Design the pressure tube of a double-acting cylinder that closes one jaw of an excavator grapple.

Distances are from its lower end.

- Lower end: welded to a cap 75 mm across, whose 62.9 mm spigot enters by 12 mm.
- Upper end, at 270 mm: a gland screws in, with an M68 x 2 thread down to 22 mm below the end. Its O-ring seals in the 63 mm bore between 230 and 236 mm.
- Piston: 63 mm. It goes in from the upper end; its seal then works between 65 and 195 mm.
- Oil ports: 8 mm, at 28 and 220 mm, on opposite sides. Port blocks and a valve's pad are welded on outside and need the barrel to be at most 78 mm across.
- 210 bar at most, with 65 kN on the gland when the piston rests on it.
- 400 a year.

S355 cylinder tube of 75 x 63 mm gives a 6 mm wall and matches the cap for welding.

On its way in, the piston's seal passes the upper port, whose edge would cut it. So that port lies in a recess 66 mm wide with 20 degree ramps. The lower port lies beyond the seal's travel and needs none. The recess is the weakest place under pressure: 21 × 66 / (2 × 4.5) = 154 MPa.

The bore stays 63 mm up to 240 mm, past the gland's O-ring. A short cone then leads the seals in, followed by a 5 mm relief groove and 21 mm of M68 x 2. At the groove 740 mm² carry the gland's 65 kN, or 88 MPa.

At the lower end a 3 mm chamfer forms half of the weld's groove.

The blocks' and the pad's welds distort the bore, so it is drilled and honed after them.

The model, in build123d:

```python
"""Barrel."""

from collections import namedtuple
from math import radians, tan
from build123d import *

Drilling = namedtuple("Drilling", "at along d depth tap pitch thread point through", defaults=(0, 0, 0, 118, False))
Turned = namedtuple("Turned", "outside inside grooves grooves_in recesses", defaults=((), (), (), ()))
SIDES = (-1, 1)
BORE = 63
RECESS_W, RECESS_RAMP = 9, 20  # floor and angle of the recesses round ports
EYE_FLAT = 34
CAP_H = 18
BARREL_D, BARREL_Z, BARREL_L = 75, EYE_FLAT + CAP_H, 270
GLAND_THREAD = 68
PORTS_Z, OIL_WAY = (80, 272), 8  # on opposite sides of the barrel
BARREL = Turned([(BARREL_D, 0, 3), (BARREL_D, BARREL_L, 0.5)],
                [(BORE, 0, 0.5), (BORE, BARREL_L - 30), (65, BARREL_L - 26), (GLAND_THREAD, BARREL_L - 26), (GLAND_THREAD, BARREL_L, 0.5)],
                grooves_in=[(GLAND_THREAD + 0.4, BARREL_L - 26, BARREL_L - 21)], recesses=[(BORE, 66, PORTS_Z[1] - BARREL_Z)])
BARREL_HOLES = [Drilling((0, -s * BARREL_D / 2, z - BARREL_Z), (0, s, 0), OIL_WAY, 8) for s, z in zip(SIDES, PORTS_Z)]


def aim(at, way, across=None):
    """The place at a point whose z looks along way, and whose x along across."""
    return Plane(at, x_dir=across, z_dir=way).location


def contours(shape):
    """Outside and inside of a turned shape as (radius, z), with their chamfers."""
    inside = shape.inside or [(0, shape.outside[0][1]), (0, shape.outside[-1][1])]
    loop = [*shape.outside, *reversed(inside)]
    corners = [Vector(point[0] / 2, point[1]) for point in loop]
    sides = [], []
    for k, (point, corner) in enumerate(zip(loop, corners)):
        neighbours = corners[k - 1], corners[(k + 1) % len(loop)]
        cut = [corner + (other - corner).normalized() * point[2] for other in neighbours] if len(point) == 3 else [corner]
        sides[k >= len(shape.outside)].extend((p.X, p.Y) for p in cut)
    return sides[0], sides[1][::-1]


def recess_outline(face, floor, z):
    """As (radius, z), with z rising."""
    half, ramp = RECESS_W / 2, abs(face - floor) / 2 / tan(radians(RECESS_RAMP))
    return [(face / 2, z - half - ramp), (floor / 2, z - half), (floor / 2, z + half), (face / 2, z + half + ramp)]


def half_section(shape):
    outside, inside = contours(shape)
    rim = max(r for r, z in outside)
    with BuildSketch(Plane.XZ) as sketch:
        Polygon(*outside, *reversed(inside), align=None)
        for grooves, mouth in ((shape.grooves, rim), (shape.grooves_in, 0)):
            for d, z0, z1 in grooves:
                with Locations(((d / 2 + mouth) / 2, (z0 + z1) / 2)):
                    Rectangle(abs(d / 2 - mouth), z1 - z0, mode=Mode.SUBTRACT)
        for recess in shape.recesses:
            Polygon(*recess_outline(*recess), align=None, mode=Mode.SUBTRACT)
    return sketch.sketch


def drill(holes):
    cutters = []
    for hole in holes:
        tip = hole.depth + hole.d / 2 / tan(radians(hole.point / 2))
        mouth = [(hole.tap / 2, 0), (hole.tap / 2, hole.thread), (hole.d / 2, hole.thread)] if hole.tap else [(hole.d / 2, 0)]
        section = Wire.make_polygon([(r, 0, z) for r, z in dict.fromkeys([(0, 0), *mouth, (hole.d / 2, hole.depth), (0, tip)])])
        cutters.append(aim(hole.at, hole.along) * Solid.revolve(Face(section), 360, Axis.Z))
    if cutters:
        add(cutters, mode=Mode.SUBTRACT)


shape = BARREL
holes = BARREL_HOLES

with BuildPart() as piece:
    revolve(half_section(shape), Axis.Z)
    drill(holes)

result = piece.part
```
